The last stretch of a generator's exhaust: from the silencer's upper chamber, through the canopy's roof, to a hinged rain cap.

Heights are from the outer face of the silencer's top.

- Silencer top: 2 thick, hole 76.3, pipe welded in
- Next baffle below: −198
- Roof sheet: 203.5 to 205, with a hole 86 across on the same axis; the hot pipe must not touch it
- Rain cap: clamps on a 76 pipe, its band reaching from 8 to 36 below the pipe's end, and its flap shuts on that end
- Gas: about 0.1 m³/s, up to 500 °C
- One per set, 1,200 sets a year

Hole, roof and rain cap all lie on one axis, so a straight length of stock tube does the job: 76.1 × 2 steel, sawn square at both ends. The square cut matters at the top, where the flap closes on it.

The bore of 72.1 passes 0.1 m³/s at about 24 m/s.

I put the top end at 252. The cap's band then begins at 216, which is 11 above the roof, enough to fit the clamp. Round the pipe, the roof's hole leaves 5 on every side.

The tube is 320 long, so its lower end hangs 68 below the silencer's top. That is 130 above the baffle, which leaves the gas an open way in.

CAD program (FreeCAD, mm):

```python
"""Tail pipe. Its top end lies on z = 0, which is 252 above the outer face of the silencer's top; z points up."""

import FreeCAD as App
import Part
from FreeCAD import Vector

PIPE_WALL = 2
TAIL_L = 320
TAIL_D = 76.1

base = Vector(0, 0, -TAIL_L)
outer = Part.makeCylinder(TAIL_D / 2, TAIL_L, base)
bore = Part.makeCylinder(TAIL_D / 2 - PIPE_WALL, TAIL_L, base)
tail = outer.cut(bore)

result = tail
Part.show(result)
```
